This piece carries a truck's steered drive unit. Positions are from the steering axis, x right as seen from the front and y rearward. Below hangs a slewing ring, 210 mm outside, held by twelve M8 screws on 187 mm from underneath; its inner ring, up to 147.5 mm, turns and must run free. The inner ring's own twelve M8 screws, on 112 mm, go in from above through this plate. On top stand the traction motor, on the axis (130 mm pilot, M8 on a 130 mm square), and the steering motor at y -143 (60 mm pilot, M6 on a 70 mm square), whose pinion meshes with a gear on the ring. A sheet guard round the pinion is welded on underneath. Two suspension lugs are welded on top between x -184 and -95. An M16 rod screws in at x 140, and an M12 x 1 sensor passes through at (145, 68). Round the rod a spring on a 78 mm seat presses down with 2.5 kN, and a ram at (115, -72) presses down with 2.2 kN when the truck is laden. A switch face at y 122 must read the rear edge across 2 mm. The wheel pushes up with 5.6 kN and drives with up to 3.7 kN. It comes in from below through a gap 390 mm wide. We need 200 a year.

Everything depends on three bores staying true to each other: ring, traction motor and steering motor. The plate is laser-cut from 25 mm S355 and tapped, and the lugs and the guard are welded on. Only then are the ring's seat and both pilots milled in one set-up, so welding can't pull them apart. Two M6 holes at (±105, 95) hold the plate on the mill.

The top is milled too, where both motors stand. The traction motor's shaft has 0.02 mm of play over 32 mm in its pinion, so its 160 mm flange may lean by only 0.1 mm, which a face left as rolled and welded doesn't promise. So the plate is turned over, screwed by its ring's seat to a fixture ring tall enough to clear the guard, and skimmed 0.5 mm deep, parallel to that seat within 0.05 mm. The skim is 164 mm wide and runs from the front edge to y 82, which keeps it 13 mm from the lugs and leaves the rear edge whole for the switch. Both motors stand 0.5 mm lower for it. The traction shaft's shoulder has 2 mm above its pinion, and the steering pinion reaches 1 mm past its gear on both sides, so both have room for that.

The ring sits in a recess of 210.05 mm, 5 mm deep, which centres it. Inside 154 mm the recess goes 1.5 mm deeper, so the turning inner ring doesn't rub. Above the seat, at least 19.5 mm remains for the ring screws' threads.

The 130 mm pilot goes right through and lets the motor's shaft pass, and before it the inner ring's screws, whose 13 mm heads reach out to 125 mm. The outline is 376 mm wide, which holds the lugs and the rod and still passes the 390 mm gap, and narrows forward round the steering motor. Its straight rear edge at y 120 leaves the switch its 2 mm.

CAD program (build123d, mm):

```python
"""Carrier plate."""

import math
from functools import cache
from build123d import *

SIDES = (1, -1)  # right, left
SPRING_X = 140
MODULE = 2
STEER_TEETH = 123
PINION_TEETH = 20
STEER_Y = -MODULE * (STEER_TEETH + PINION_TEETH) / 2
RING_OD = 210
RING_PCD = (112, 187)
RING_SEAT = RING_OD + 0.05
RING_PILOT = 5
RING_RELIEF = (154, 1.5)
CARRIER_T = 25
CARRIER_HALF = 188
CARRIER_Y = (-195, 120)
SKIM_HALF, SKIM_R, SKIM_T = 82, 17, 0.5  # milled under both motors after welding, parallel to the ring's seat within 0.05
MOTOR_HOLES = 130
MOTOR_PILOT = 130
SERVO_HOLES = 70
SERVO_PILOT = 60
ZERO_AT = (145, 68)
SENSOR_THREAD = (12, 1)
UP, CUT = (Align.CENTER, Align.CENTER, Align.MIN), Mode.SUBTRACT


def tan(degrees):
    return math.tan(math.radians(degrees))


def ring_of(radius, count, start=0, x=0):
    return [(x + radius * math.cos(a), radius * math.sin(a)) for a in (math.radians(start + 360 * k / count) for k in range(count))]


def corners_of(width, height):
    return [(x * width / 2, y * height / 2) for x in SIDES for y in SIDES]


def shifted(points, x, y):
    return [(x + u, y + v) for u, v in points]


def mirrored(half):
    return half + [(-p[0], *p[1:]) for p in reversed(half) if p[0]]


def outline(*corners):
    """A polygon; a third number rounds that corner."""
    with BuildSketch() as sketch:
        Polygon(*[c[:2] for c in corners], align=None)
        for c in corners:
            if len(c) > 2:
                fillet(sketch.vertices().sort_by_distance((c[0], c[1], 0))[0], c[2])
    return sketch.sketch


def holes(d, points):
    with Locations(*points):
        Circle(d / 2, mode=CUT)


def revolved(*corners):
    """A body of revolution about z through (radius, z); a third number chamfers that corner."""
    with BuildPart() as body:
        with BuildSketch(Plane.XZ) as half:
            Polygon(*[c[:2] for c in corners], align=None)
            for c in corners:
                if len(c) > 2:
                    chamfer(half.vertices().sort_by_distance((c[0], c[1], 0))[0], c[2])
        revolve(axis=Axis.Z)
    return body.part


def sleeve(bore, outside, z0, z1):
    return revolved((bore / 2, z0), (outside / 2, z0), (outside / 2, z1), (bore / 2, z1))


def lead_in(d, length, angle=30):
    """The room of the chamfer at the mouth of a bore that runs down from z = 0."""
    return revolved((0, 0), (d / 2 + length * tan(angle), 0), (d / 2, -length), (0, -length))


def cut_at(tool, places):
    with Locations(*places):
        add(tool, mode=CUT)


def aimed(x, y, z, way):
    return Plane((x, y, z), z_dir=way).location


SERVO_SCREWS = shifted(corners_of(SERVO_HOLES, SERVO_HOLES), 0, STEER_Y)
FIXTURE_SCREWS = mirrored([(105, 95)])  # hold the carrier on the mill


def carrier_plate_blank():
    front, back = CARRIER_Y
    with BuildPart() as plate:
        with BuildSketch():
            add(outline(*mirrored([(60, front, 15), (CARRIER_HALF, -85, 20), (CARRIER_HALF, 90, 20), (120, back, 20)])))
            Circle(MOTOR_PILOT / 2, mode=CUT)
            holes(SERVO_PILOT, [(0, STEER_Y)])
            holes(8, corners_of(MOTOR_HOLES, MOTOR_HOLES))
            holes(6, SERVO_SCREWS + FIXTURE_SCREWS)
            holes(16, [(SPRING_X, 0)])
            holes(SENSOR_THREAD[0], [ZERO_AT])
        extrude(amount=CARRIER_T)
    return plate.part


@cache
def make_carrier_plate():
    with BuildPart() as plate:
        add(carrier_plate_blank())
        Cylinder(RING_SEAT / 2, RING_PILOT, align=UP, mode=CUT)
        Cylinder(RING_RELIEF[0] / 2, RING_PILOT + RING_RELIEF[1], align=UP, mode=CUT)
        cut_at(lead_in(RING_SEAT, 1), [aimed(0, 0, 0, (0, 0, -1))])
        cut_at(sleeve(0, 8, RING_PILOT, CARRIER_T), ring_of(RING_PCD[1] / 2, 12))
        with BuildSketch(Plane.XY.offset(CARRIER_T)):
            with Locations((0, SKIM_HALF)):
                RectangleRounded(2 * SKIM_HALF, SKIM_HALF - CARRIER_Y[0] + SKIM_R, SKIM_R, align=(Align.CENTER, Align.MAX))  # runs out over the front edge
        extrude(amount=-SKIM_T, mode=CUT)
    return plate.part


result = make_carrier_plate()
```
